Cover the left half of a robot's elbow. The same part serves both arms. Datum: the middle of the elbow axis, with x along the axis to the left, y backward and z up the arm.

- It is fixed to a steel cheek with its outer face at x 37. The cheek has two M3 threads at y ±11, z 24, and other screw heads stand 1.7 mm proud of it. A 4 mm pin on the elbow axis stands 4 mm proud.
- The forearm's drum, 62 mm wide about x 0 and 37 mm in radius, bends forward from 0° to 100°. At the sides, the forearm's shell begins 46.5 mm from the axis.
- Above, the upper arm's shell ends at z 44, about 82 mm across. The cover turns ±60° beneath it.
- The right half meets it at x 0.
- Only knocks and hands load it. Painted black, indoors.
- 40 a year.

Nothing heavy loads it, and 40 a year won't pay for a mould, so I sinter it in PA12 with a 2.5 mm wall. The form bulges to 53 mm from the middle and is 88 mm deep, which leaves room over the cheek's screw heads and pin.

The moving neighbours set its edges. The top stops at z 42, 2 mm under the upper arm's shell. The bottom stops at −44, so the forearm's shell passes with 2.5 mm to spare. A slot reaches 33 mm from the middle and clears the drum by 2 mm. In front it is open up to z 36, so that the forearm can rise. Behind, it starts only below −14.

Two 9 mm posts run in to the cheek, with the screw heads sunk in wells over a 3.5 mm floor. The joint face stops 0.3 mm short of the middle. A shallow ring in the side is decoration.

The model, in build123d:

```python
"""Left elbow cover."""

import math
from collections import namedtuple
from functools import cache
from build123d import *

DECK_TOP = 70
WALL = 3
LIMB_WALL = 2.5


def centred(*rows):
    return tuple((z, -half, half, *rest) for z, half, *rest in rows)


TORSO = centred(
    (1128, 113, -74, 98, 2.7, 2.3, 4), (1180, 109, -75, 100, 2.7, 2.3, 4), (1225, 106, -74, 97, 2.7, 2.3, 4),
    (1280, 100, -70, 94, 2.7, 2.3, 6), (1330, 101, -67, 98, 2.7, 2.3, 10), (1370, 104, -65, 106, 2.7, 2.3, 14),
    (1405, 110, -65, 116, 2.7, 2.3, 20), (1440, 123, -63, 127, 2.6, 2.3, 28), (1465, 145, -60, 133, 2.4, 2.3, 36),
    (1495, 170, -52, 136, 2.2, 2.3, 42), (1524, 179, -36, 135, 2.2, 2.3, 42), (1555, 173, -18, 125, 2.4, 2.3, 42),
    (1576, 150, -8, 112, 2.4, 2.3, 44), (1590, 118, -3, 103, 2.4, 2.3, 46), (1604, 78, 0, 96, 2.3, 2.2, 46))
TORSO_SWELLS = ((0, 1270, 56, 170, 150, 4, 6), (72, 1452, 40, 34, 48, 6, 3), (92, 1228, 16, 36, 22, 5, 2), (50, 1570, 40, 22, 12, 3, 2))
PELVIS = centred(
    (975, 60, -8, 32, 2.6, 2.4, 12), (985, 84, -27, 52, 2.4, 2.4, 12), (1005, 110, -51, 78, 2.3, 2.4, 10),
    (1045, 125, -70, 100, 2.5, 2.4, 8), (1095, 123, -75, 102, 2.7, 2.4, 6), (1142, 112, -77, 98, 2.7, 2.3, 4))
THIGH = (
    (600, 71, 163, -6, 96, 2.2, 2.2, 45), (650, 67, 158, -11, 92, 2.2, 2.2, 41), (700, 62, 154, -20, 90, 2.2, 2.2, 35),
    (750, 55, 151, -31, 91, 2.2, 2.2, 30), (800, 46, 150, -41, 93, 2.2, 2.2, 26), (850, 36, 148, -53, 94, 2.2, 2.2, 20),
    (900, 26, 146, -63, 95, 2.2, 2.2, 15), (950, 18, 141, -68, 96, 2.2, 2.2, 12), (1000, 10, 136, -69, 97, 2.3, 2.3, 10),
    (1050, -10, 130, -69, 98, 2.4, 2.4, 8), (1090, -40, 124, -71, 98, 2.6, 2.4, 6), (1130, -60, 116, -73, 96, 2.7, 2.4, 5))
SHIN = (
    (268, 107, 167, 15, 82, 2.2, 2.2, 48), (310, 106, 166, 14, 83, 2.2, 2.2, 48), (350, 104, 166, 13, 86, 2.1, 2.2, 50),
    (400, 98, 166, 11, 94, 2.0, 2.2, 52), (450, 91, 165, 7, 103, 1.9, 2.2, 55), (500, 83, 166, 1, 108, 1.9, 2.2, 55),
    (550, 75, 166, -5, 105, 1.9, 2.2, 51), (600, 71, 163, -6, 96, 2.2, 2.2, 45), (650, 67, 158, -11, 92, 2.2, 2.2, 41),
    (690, 63, 155, -18, 90, 2.2, 2.2, 36))
FOOT = (
    (70, -39, 39, -168, 80, 2.5, 1.9, -85), (80, -45, 45, -175, 86, 2.5, 1.9, -85), (94, -44, 44, -170, 87, 2.4, 1.9, -78),
    (107, -41, 40, -146, 85, 2.3, 2.0, -55), (120, -39, 36, -112, 80, 2.2, 2.1, -25), (140, -38, 32, -78, 69, 2.1, 2.2, 0),
    (170, -39, 27, -53, 52, 2.1, 2.2, 4), (205, -41, 22, -39, 40, 2.2, 2.2, 2), (236, -41, 19, -34, 35, 2.2, 2.2, 0))
ARCH = (-38, 34, 48, 17)  # on the foot's inner side: y, half length, height, depth
HEAD = centred(
    (1640, 32, -19, 66, 2.1, 2.0, 14), (1660, 42, -26, 80, 2.1, 2.0, 20), (1678, 48, -31, 89, 2.1, 2.1, 24),
    (1702, 53, -37, 96, 2.2, 2.1, 23), (1738, 57, -42, 100, 2.4, 2.1, 22), (1760, 58, -45, 102, 2.4, 2.1, 22),
    (1782, 58, -44, 100, 2.3, 2.1, 22), (1802, 56, -39, 95, 2.3, 2.1, 23), (1822, 50, -28, 85, 2.2, 2.1, 24),
    (1839, 40, -13, 71, 2.1, 2.1, 26), (1851, 26, 4, 54, 2.0, 2.0, 28), (1857, 6, 23, 35, 2.0, 2.0, 29))
HEAD_SWELLS = ((0, 1699, 9, 9, 32, 17, 2), (9, 1696, 6, 6, 9, 5, 2), (27, 1738, 15, 10, 9, -6, 2), (25, 1756, 22, 7, 12, 2, 2),
               (37, 1714, 13, 14, 10, 3, 2), (0, 1679, 16, 9, 8, 2, 2))
FLARE = centred((1604, 78, -1, 97, 2.2, 2.2, 46), (1612, 61, 0, 92, 2, 2.1, 54), (1624, 49, 1, 87, 2, 2, 58), (1638, 42, 1, 84, 2, 2, 48))
SLEEVE = centred((-181, 41, -41, 41, 2, 2, 0), (-150, 42, -43, 43, 2.2, 2.2, 0), (-110, 42, -44, 44, 2.3, 2.3, 0),
                 (-70, 42, -43, 43, 2.3, 2.3, 0), (-15, 41, -41, 41, 2.3, 2.3, 0))
ELBOW = centred((-44, 36, -8, 8, 3, 3, 0), (-39, 43, -21, 21, 3, 3, 0), (-27, 49, -35, 35, 3, 3, 0), (-10, 53, -43, 43, 3, 3, 0),
                (12, 53, -44, 44, 3, 3, 0), (30, 51, -44, 44, 2.8, 2.8, 0), (42, 45, -42, 42, 2.3, 2.3, 0))
CUFF = centred((-217, 29, -30, 30, 2.2, 2.2, 0), (-170, 34, -35, 35, 2.3, 2.3, 0), (-120, 38, -39, 39, 2.4, 2.4, 0),
               (-70, 41, -41, 41, 2.4, 2.4, 0), (-20, 41, -41, 41, 2.4, 2.4, 0))
PALM = ((-97, -15, 7, -39, 39, 4.5, 4.5, 0), (-82, -17, 12, -40, 40, 3.8, 3.8, 0), (-55, -19, 16, -39, 40, 3, 3, 0),
        (-28, -21, 18, -34, 35, 2.6, 2.6, 0), (-12, -22, 20, -27, 28, 2.3, 2.3, 0), (-3, -20, 20, -22, 22, 2.1, 2.1, 0))


def eased(rows, step):
    """Rows at even steps, on curves that pass through the given ones and never overshoot them."""
    gaps = [math.hypot(b[0] - a[0], max(abs(v - u) for u, v in zip(a[1:5], b[1:5]))) for a, b in zip(rows, rows[1:])]
    rates = [[(v - u) / h for u, v in zip(a, b)] for a, b, h in zip(rows, rows[1:], gaps)]
    slopes = [rates[0], *([2 * p * q / (p + q) if p * q > 0 else 0 for p, q in zip(a, b)] for a, b in zip(rates, rates[1:])), rates[-1]]
    count, out = max(round(sum(gaps) / step), 6), []
    for i in range(count + 1):
        s, k = i * sum(gaps) / count, 0
        while k < len(gaps) - 1 and s > gaps[k]:
            s, k = s - gaps[k], k + 1
        t, h = s / gaps[k], gaps[k]
        out.append([(1 + 2 * t) * (1 - t) ** 2 * a + t * (1 - t) ** 2 * h * p + t * t * (3 - 2 * t) * b + t * t * (t - 1) * h * q
                    for a, b, p, q in zip(rows[k], rows[k + 1], slopes[k], slopes[k + 1])])
    return out


def section(row, swells, count, crowd):
    """Points round one row, starting behind; crowd draws them together in front."""
    z, x0, x1, y0, y1, n_front, n_back, mid = row
    points = []
    for k in range(count):
        turn = 2 * math.pi * k / count
        turn += crowd * math.sin(turn)
        across, along = -math.sin(turn), math.cos(turn)
        n = n_back if along > 0 else n_front
        full = (abs(across) ** n + abs(along) ** n) ** (-1 / n)
        x, y = (x0 + x1) / 2 + (x1 - x0) / 2 * full * across, mid + (y1 - mid if along > 0 else mid - y0) * full * along
        for at_x, at_z, wide, below, above, high, steep in swells if along < 0 else ():
            rise = sum(math.exp(-abs((x - c) / wide) ** steep) for c in {at_x, -at_x})
            y -= high * rise * math.exp(-abs((z - at_z) / (above if z > at_z else below)) ** steep) * min(1, 4 * along * along)
        points.append(Vector(x, y, z))
    return points


def arched(point):
    y, long, high, deep = ARCH
    inner = min(max(-point.X / FOOT[0][2], 0), 1)
    return point + Vector(deep * inner * math.exp(-((point.Y - y) / long) ** 2 - ((point.Z - DECK_TOP) / high) ** 2), 0, 0)


FORMS = {  # rows, swells, step between sections, points a section, crowding, closed below, closed above
    "torso": (TORSO, TORSO_SWELLS, 16, 40, 0.3, False, False), "pelvis": (PELVIS, (), 16, 24, 0, True, False),
    "thigh": (THIGH, (), 36, 20, 0, False, False), "shin": (SHIN, (), 32, 16, 0, True, False),
    "foot": (FOOT, (), 14, 48, 0, True, True), "head": (HEAD, HEAD_SWELLS, 6, 40, 0.6, False, True),
    "flare": (FLARE, (), 8, 20, 0, False, False), "sleeve": (SLEEVE, (), 24, 16, 0, False, False),
    "elbow": (ELBOW, (), 9, 24, 0, True, False), "cuff": (CUFF, (), 26, 16, 0, False, False),
    "palm": (PALM, (), 12, 24, 0, True, True)}


@cache
def form(name, depth=0.0):
    """The smooth solid of that name, or what lies depth under its skin; this room runs depth + 1 past an open end."""
    rows, swells, step, count, crowd, closed_below, closed_above = FORMS[name]
    rows = eased(rows, step)
    net = [section(row, swells, count, crowd) for row in rows]
    if depth:
        plain, last = [section(row, (), count, crowd) for row in rows], len(rows) - 1
        outward = lambda i, k: (plain[i][(k + 1) % count] - plain[i][k - 1]).cross(plain[min(i + 1, last)][k] - plain[max(i - 1, 0)][k]).normalized()
        net = [[p - outward(i, k) * depth for k, p in enumerate(ring)] for i, ring in enumerate(net)]
        low, high = rows[0][0] + (depth if closed_below else -1 - abs(depth)), rows[-1][0] - (depth if closed_above else -1 - abs(depth))
        net = [[Vector(p.X, p.Y, low) for p in net[0]], *(ring for ring in net[1:-1] if all(low < p.Z < high for p in ring)),
               [Vector(p.X, p.Y, high) for p in net[-1]]]
    if name == "foot":
        net = [[arched(p) for p in ring] for ring in net]
    return Solid.make_loft([Wire([Edge.make_spline(ring, periodic=True, parameters=list(range(count + 1)))]) for ring in net])


CLEAR = {2: 2.4, 2.5: 2.9, 3: 3.4, 4: 4.5, 5: 5.5, 6: 6.6, 8: 9, 2.2: 2.6, 2.9: 3.4, 3.5: 4}
WELL = {2.2: 5, 2.9: 6.5, 3: 6.5, 4: 8.5}
POST = {2.2: 7, 2.9: 9, 3: 9, 3.5: 10, 4: 12}
FAR = 400
X = Vector(1, 0, 0)


def rod(a, b, d):
    return Solid.make_cylinder(d / 2, (Vector(b) - Vector(a)).length, Plane(Vector(a), z_dir=Vector(b) - Vector(a)))


def block(x0, x1, y0, y1, z0, z1):
    return Solid.make_box(abs(x1 - x0), abs(y1 - y0), abs(z1 - z0), Plane((min(x0, x1), min(y0, y1), min(z0, z1))))


def prism(plane, points, low, high):
    """A polygon on a plane, drawn out from low to high along the plane's normal."""
    rim = Wire.make_polygon([plane.from_local_coords((u, v, low)) for u, v in points])
    return Solid.extrude(Face(rim), plane.z_dir * (high - low))


def along_x(points, x0=-FAR, x1=FAR):
    return prism(Plane.YZ, points, x0, x1)


def cut(*tools):
    add(list(tools), mode=Mode.SUBTRACT)


def keep(tool):
    add(tool, mode=Mode.INTERSECT)


def shell(name, region, inside=(), wall=WALL):
    """The wall of a form within a region; the posts, ribs and pads that are given stay standing in its room."""
    add(form(name))
    if region:
        keep(region)
    cut(form(name, wall).cut(*inside) if inside else form(name, wall))


def groove(name, *strips):
    """Panel lines, 0.8 deep in the skin of a form."""
    cut(*[strip.cut(form(name, 0.8)) for strip in strips])


def posts(way, points, d):
    """Round posts that start at these points and run that way into the wall."""
    return [rod(p, Vector(p) + way * FAR / 2, d) for p in points]


def wells(way, points, screw, floor):
    """A screw's hole through the end of each post, and the well that its head and the driver go down."""
    cut(*posts(way, points, CLEAR[screw]), *posts(way, [Vector(p) + way * floor for p in points], WELL[screw]))


Servo = namedtuple("Servo", "side length corner horn circle screws thread across end idler pilot")
MEDIUM = Servo(44, 62, 3, 28, 16, 4, 3, 10, 14, "608", 4)
HORN_HIGH = 3
ELBOW_T = 3
ELBOW_IN = MEDIUM.length + 2 * HORN_HIGH
ELBOW_COVER_SCREWS = [(-11, 24), (11, 24)]
HEAD_SEAM = 0.6
LIMB_FLOOR = 3.5  # under a screw's head
ELBOW_SLOT, ELBOW_BROW, ELBOW_HEEL, ELBOW_BOSS = 66, 36, -14, 30


def elbow_screws():
    return [(ELBOW_IN / 2 + ELBOW_T, y, z) for y, z in ELBOW_COVER_SCREWS]


@cache
def make_left_elbow_cover():
    slot = [(-FAR, ELBOW_BROW), (0, ELBOW_BROW), (0, ELBOW_HEEL), (FAR, ELBOW_HEEL), (FAR, -FAR), (-FAR, -FAR)]
    with BuildPart() as cover:
        shell("elbow", block(HEAD_SEAM / 2, FAR, -FAR, FAR, -FAR, FAR), posts(X, elbow_screws(), POST[3]), LIMB_WALL)
        cut(along_x(slot, 0, ELBOW_SLOT / 2))
        wells(X, elbow_screws(), 3, LIMB_FLOOR)
        groove("elbow", rod((0, 0, 0), (FAR, 0, 0), ELBOW_BOSS).cut(rod((0, 0, 0), (FAR, 0, 0), ELBOW_BOSS - 4)))
    return cover.part


result = make_left_elbow_cover()
```
